The nose leg of a 27 kg cargo drone is a 12 mm upright tube that ends inside the fuselage, and something must hold it there. With the datum on the leg's axis at ground level, the belly skin's inner face is about 180 mm up, the underside of a plywood tray 220 mm up, and the rear face of a plywood bulkhead 42 mm ahead. A hard landing is estimated to push the foot up with 550 N and drag it sideways or back with 250 N. The skin is thin polycarbonate and must not be loaded at a point. Sixty a year are needed.

The drag is the hard case. With 250 N at the ground and only about 34 mm between belly and tray, the tray side takes 250 x 184 / 34 = 1,350 N and the belly 1,600 N. Both forces have to be spread.

- **Pads:** two, each 40 mm wide and 60 long, one bonded to the belly and one under the tray. The lower follows the belly's curve.
- **Sleeve:** 22 mm across with a 12.2 mm bore, so its wall is 4.9 mm. The tube enters about 35 mm and stops against a 4.9 mm roof, which passes the 550 N into the tray.
- **Front plate:** 4 mm thick and up to 52 wide, set against the bulkhead, with a 5 mm web back to the sleeve.

I print it in PA12 powder. The curved pad, the blind bore and the web come in one piece, and 60 a year would not pay for a mould.

CAD program (FreeCAD, mm):

```python
"""Leg socket. Its two pads lead the leg's bending into the belly and the avionics tray.

x points forward, and the leg's axis stands at x = 1218, y = 0; z is up from the ground.
"""

import math
import FreeCAD as App
import Part
from FreeCAD import Vector

GLUE = 0.15
FUSELAGE_ROWS = [
    (150, 196, 250, 27, 2), (180, 186, 261, 38, 2), (230, 175, 274, 53, 2.15), (300, 167, 283, 68, 2.45),
    (400, 162, 289, 80, 2.7), (570, 161, 296, 88, 2.8), (740, 162, 303, 90, 2.8), (915, 166, 310, 88, 2.8),
    (1100, 173, 314, 81, 2.7), (1230, 179, 314, 71, 2.6), (1310, 189, 313, 61, 2.5), (1390, 213, 311, 49, 2.4),
    (1460, 243, 308, 36, 2.3), (1548, 278, 304, 17, 2.1)]
FUSELAGE_WALL = 1.5
SMALL_TUBE_D = 12
LEG_X = 1218
BULKHEADS = {"tail": (343, 252), "middle": (838, 262), "front": (1115, 290), "leg": (1260, 290)}  # rear face, top
AVIONICS_TRAY_Z = 220


def section(x, low, high, width, n, slope):
    """The outline across X at x: low to high, of half width width at y = 0 and fullness n. Both halves lean in by slope, the draft."""
    z, half, edges = (low + high) / 2, (high - low) / 2, []
    for side in (-width, width):
        lean = min(slope * width, 0.6 * half)
        fine = []
        for k in range(201):
            t = k * math.pi / 200
            r = abs(math.sin(t)) ** (2 / n) if 0 < k < 200 else 0
            c = math.copysign(abs(math.cos(t)) ** (2 / n), math.cos(t))
            fine.append(Vector(x, side * r, z + (half - lean * r) * c))
        points, step = spaced(fine, 12)
        start, end = [Vector(0, way * side, -lean).normalize() * step for way in (1, -1)]
        edges.append(spline(points, start, end).toShape())
    return Part.Wire(edges)


def spaced(fine, count):
    """Points at even steps along a fine polyline, and the step."""
    run = [0]
    for a, b in zip(fine, fine[1:]):
        run.append(run[-1] + (b - a).Length)
    points = [fine[0]]
    for k in range(1, count):
        s = run[-1] * k / count
        i = sum(r <= s for r in run) - 1
        points.append(fine[i] + (fine[i + 1] - fine[i]) * ((s - run[i]) / (run[i + 1] - run[i])))
    return points + [fine[-1]], run[-1] / count


def spline(points, start, end):
    """The cubic spline through points at the parameters 0, 1, 2..., with start and end as its end derivatives."""
    last = len(points) - 1
    poles = [points[0] + start * (1 / 3), *points[1:-1], points[-1] - end * (1 / 3)]
    for _ in range(60):  # each round brings the curve closer to the points
        for i in range(1, last):
            a = 3 if i == 1 else 2
            b = 3 if i == last - 1 else 2
            poles[i] = (points[i] * 12 - poles[i - 1] * a - poles[i + 1] * b) * (1 / (12 - a - b))
    curve = Part.BSplineCurve()
    curve.buildFromPolesMultsKnots(
        [points[0], *poles, points[-1]], [4] + [1] * (last - 1) + [4], [float(k) for k in range(last + 1)], False, 3)
    return curve


def flowing(rows, places, s):
    """The row at s, on curves that pass through the rows at their places and never overshoot them."""
    rates = [[(v - u) / (q - p) for u, v in zip(a, b)] for a, b, p, q in zip(rows, rows[1:], places, places[1:])]
    slopes = [rates[0], *([2 * p * q / (p + q) if p * q > 0 else 0 for p, q in zip(a, b)] for a, b in zip(rates, rates[1:])), rates[-1]]
    k = min(max(sum(p <= s for p in places) - 1, 0), len(rows) - 2)
    h = places[k + 1] - places[k]
    t = (s - places[k]) / h
    return [(1 + 2 * t) * (1 - t) ** 2 * a + t * (1 - t) ** 2 * h * p + t * t * (3 - 2 * t) * b + t * t * (t - 1) * h * q
            for a, b, p, q in zip(rows[k], rows[k + 1], slopes[k], slopes[k + 1])]


def row_at(rows, x):
    return flowing(rows, [r[0] for r in rows], x)


def walled(rows, x, wall):
    """The row (x, bottom, top, half width, n) at x, drawn in by a wall that is measured square to the surface."""
    r, a, b = row_at(rows, x), row_at(rows, x - 1), row_at(rows, x + 1)
    return [x, *(r[i] + way * wall * math.hypot(1, (b[i] - a[i]) / 2) for i, way in ((1, 1), (2, -1), (3, -1))), r[4]]


def fuselage(wall, span, step=25, draft=1.5):
    """A smooth solid along X through the fuselage's rows, parted at y = 0.
    wall: the room inside; span: only that length."""
    x0, x1 = span
    count = max(round((x1 - x0) / step), 4)
    laid = [walled(FUSELAGE_ROWS, x0 + (x1 - x0) * k / count, wall) for k in range(count + 1)]
    return Part.makeLoft([section(*r, math.tan(math.radians(draft))) for r in laid], True, False, False, 8)


def block(x0, x1, y0, y1, z0, z1):
    return Part.makeBox(x1 - x0, y1 - y0, z1 - z0, Vector(x0, y0, z0))


def rod(d, a, b):
    a, b = Vector(*a), Vector(*b)
    return Part.makeCylinder(d / 2, (b - a).Length, a, b - a)


LEG_TOP = AVIONICS_TRAY_Z - 5

front = BULKHEADS["leg"][0] - 0.1
socket = rod(22, (LEG_X, 0, 170), (LEG_X, 0, AVIONICS_TRAY_Z - 0.1))
socket = socket.multiFuse([
    block(LEG_X, front, -2.5, 2.5, 170, AVIONICS_TRAY_Z - 0.1),
    block(front - 4, front, -26, 26, 170, AVIONICS_TRAY_Z - 4),
    *(block(LEG_X - 18, front, -20, 20, *z) for z in ((170, 188), (AVIONICS_TRAY_Z - 4, AVIONICS_TRAY_Z - 0.1))),
]).removeSplitter()
socket = socket.common(fuselage(FUSELAGE_WALL + GLUE, (LEG_X - 30, front + 10)))
socket = socket.cut(rod(SMALL_TUBE_D + 0.2, (LEG_X, 0, 160), (LEG_X, 0, LEG_TOP)))

result = socket.removeSplitter()
Part.show(result)
```
